This plate carries a small camera tilt gimbal on three rubber dampers. Datum: x from the centre, y forward from the frame's rear face, z up from the dampers' feet; millimetres.

- Dampers, 4.75 across, stand at (±25.5, 23.2) and (0, −9.4). Each takes an M1.4 screw from below and has a 2.5 pilot reaching 0.4 under its foot.
- Two uprights rest at z 2. Each has an M1.4 thread at (±14.4, 5.5) and a locating hole, 1.2 wide and 0.45 deep, at (±14.4, 1.3).
- The camera holder sweeps a radius of 14.2 about the line y 17.7, z 10.5, within x ±11.5. A 14 mm lens reaching 18 ahead of that line swings 124° down from level.
- Flight loads each front damper with 1.5 N. A hand on the camera can load them with 4.6 N each, and the rear one with 9.2 N.
- Outdoor use, dry. 1,500 a year.

The plate has to reach three distant dampers and still stay out of the camera's way. Moulding in PA6-GF30 gives the posts, pins and screw recesses in one shot, and everything opens in a straight pull.

The plate is 2 mm thick. Its front edge stops at y 7.6, which is 14.6 mm from the swing line, and a round cut of 8.8 mm radius lets the lens pass further back. Two legs, 4.8 mm wide, run out to the front dampers. A hand's 4.6 N acts about 21 mm from the upright's screw: 4.6 × 21 × 6 / (4.8 × 2²) = 30 MPa, which the glass-filled nylon carries.

Round lobes of 6.8 mm support the whole damper foot. Each upright stands on two posts: one of 3.8 mm round the screw, and one of 2.8 mm with a 0.95 mm pin that sets its position within 0.13 mm. Screw heads sink into the underside.

CAD program (FreeCAD, mm):

```python
"""Base. Here z is up from its underside, 2 mm below the dampers' feet."""

import FreeCAD as App
import Part
from FreeCAD import Vector
from math import cos, radians, sin, sqrt, tan

WIDE_HEAD, WIDE_CLEAR, WIDE_SPOT_D = (2.5, 0.8), 1.7, 2.8  # on mouldings
BASE_T, BASE_HALF, BASE_REAR, BASE_FRONT, BASE_CORNER = 2, 17.5, -2, 7.6, 3
LOBE_D, NECK_W, NECK_R, BLEND_R = 6.8, 6.6, 4.5, 3
LEG_W, LEG_ANGLE = 4.8, 32
FRONT_DAMPER, REAR_DAMPER = (25.5, 23.2), (0, -9.4)
LOBES = [(-FRONT_DAMPER[0], FRONT_DAMPER[1]), FRONT_DAMPER, REAR_DAMPER]
POST_X, POST_H, POST_D, POST_Y = 14.4, 2, 2.8, 1.3
PIN_D = 1.2
PIN_H = 0.4
PIN_FIT = 0.25
BOSS_D, BOSS_Y, BOSS_SPOT = 3.8, 5.5, 1  # screw posts
INSERT_D = 2.5
INSERT_SUNK = 0.4
INSERT_FIT = 0.1
LENS_ROOM_R, LENS_ROOM_Y = 8.8, 10.2  # reaching 18 ahead of the swing line, a 14 mm lens swings 124 degrees down from level and a 16 mm one 120
LENS_CORNER = 1


def polar(r, angle):
    return Vector(r * cos(radians(angle)), r * sin(radians(angle)), 0)


def arc_about(centre, start, end):
    """Start, middle and end of the short arc about centre."""
    middle = (start - centre) + (end - centre)
    middle.normalize()
    return start, centre + middle * (start - centre).Length, end


def rounded(before, corner, after, radius):
    """Start, middle and end of the arc that rounds a corner of two lines."""
    a, b = before - corner, after - corner
    half_angle = a.getAngle(b) / 2
    a.normalize()
    b.normalize()
    middle = a + b
    middle.normalize()
    reach = radius / tan(half_angle)
    return arc_about(corner + middle * (radius / sin(half_angle)), corner + a * reach, corner + b * reach)


# Right half of the plan, from the rear lobe round to the lens room
damper, rear = Vector(*FRONT_DAMPER, 0), Vector(*REAR_DAMPER, 0)
lobe_r = LOBE_D / 2
side, along = polar(1, -LEG_ANGLE), polar(1, 90 - LEG_ANGLE)
slope = tan(radians(LEG_ANGLE))
outer, inner = damper + side * (LEG_W / 2), damper - side * (LEG_W / 2)
knee = Vector(BASE_HALF, outer.y - (outer.x - BASE_HALF) / slope, 0)
crotch = Vector(inner.x - (inner.y - BASE_FRONT) * slope, BASE_FRONT, 0)
neck = Vector(NECK_W / 2, rear.y + sqrt(lobe_r**2 - (NECK_W / 2) ** 2), 0)
neck_corner = Vector(NECK_W / 2, BASE_REAR, 0)
base_corner = Vector(BASE_HALF, BASE_REAR, 0)

# Blends of the leg's sides into the front lobe
blend_side = LEG_W / 2 + BLEND_R
blend_back = sqrt((lobe_r + BLEND_R) ** 2 - blend_side**2)
outer_centre = damper + side * blend_side - along * blend_back
inner_centre = damper - side * blend_side - along * blend_back
outer_lobe = damper + (outer_centre - damper) * (lobe_r / (lobe_r + BLEND_R))
inner_lobe = damper + (inner_centre - damper) * (lobe_r / (lobe_r + BLEND_R))

# Corner between the front edge and the lens room
lens = Vector(0, LENS_ROOM_Y, 0)
lens_corner_y = BASE_FRONT - LENS_CORNER
lens_centre = Vector(sqrt((LENS_ROOM_R + LENS_CORNER) ** 2 - (LENS_ROOM_Y - lens_corner_y) ** 2), lens_corner_y, 0)
lens_end = lens + (lens_centre - lens) * (LENS_ROOM_R / (LENS_ROOM_R + LENS_CORNER))

arcs = [
    rounded(neck, neck_corner, base_corner, NECK_R),
    rounded(neck_corner, base_corner, knee, BASE_CORNER),
    rounded(base_corner, knee, outer, NECK_R),
    arc_about(outer_centre, outer_centre - side * BLEND_R, outer_lobe),
    (outer_lobe, damper + along * lobe_r, inner_lobe),
    arc_about(inner_centre, inner_lobe, inner_centre + side * BLEND_R),
    rounded(inner, crotch, Vector(0, BASE_FRONT, 0), BLEND_R),
    arc_about(lens_centre, lens_centre + Vector(0, LENS_CORNER, 0), lens_end),
]
half = []
last = neck
for start, middle, end in arcs:
    if (start - last).Length > 1e-6:
        half.append(Part.LineSegment(last, start).toShape())
    half.append(Part.Arc(start, middle, end).toShape())
    last = end

# Round the plan in order: right half, lens room, left half, rear lobe
lens_arc = Part.Arc(lens_end, lens - Vector(0, LENS_ROOM_R, 0), Vector(-lens_end.x, lens_end.y, 0)).toShape()
rear_arc = Part.Arc(Vector(-neck.x, neck.y, 0), rear - Vector(0, lobe_r, 0), neck).toShape()
other_half = [e.mirror(Vector(0, 0, 0), Vector(1, 0, 0)) for e in reversed(half)]
plan = Part.Face(Part.Wire(half + [lens_arc] + other_half + [rear_arc]))
base = plan.extrude(Vector(0, 0, BASE_T))

posts, holes = [], []
for x in (-POST_X, POST_X):
    posts.append(Part.makeCylinder(POST_D / 2, POST_H, Vector(x, POST_Y, BASE_T)))
    posts.append(Part.makeCylinder((PIN_D - PIN_FIT) / 2, PIN_H, Vector(x, POST_Y, BASE_T + POST_H)))
    posts.append(Part.makeCylinder(BOSS_D / 2, POST_H, Vector(x, BOSS_Y, BASE_T)))
    holes.append(Part.makeCylinder(WIDE_CLEAR / 2, BASE_T + POST_H, Vector(x, BOSS_Y, 0)))
    holes.append(Part.makeCylinder(WIDE_SPOT_D / 2, BOSS_SPOT, Vector(x, BOSS_Y, 0)))
for x, y in LOBES:
    holes.append(Part.makeCylinder(WIDE_CLEAR / 2, BASE_T, Vector(x, y, 0)))
    holes.append(Part.makeCylinder(WIDE_SPOT_D / 2, WIDE_HEAD[1], Vector(x, y, 0)))
    holes.append(Part.makeCylinder((INSERT_D + INSERT_FIT) / 2, INSERT_SUNK, Vector(x, y, BASE_T - INSERT_SUNK)))

base = base.multiFuse(posts).removeSplitter()
for hole in holes:
    base = base.cut(hole)

result = base.removeSplitter()
Part.show(result)
```
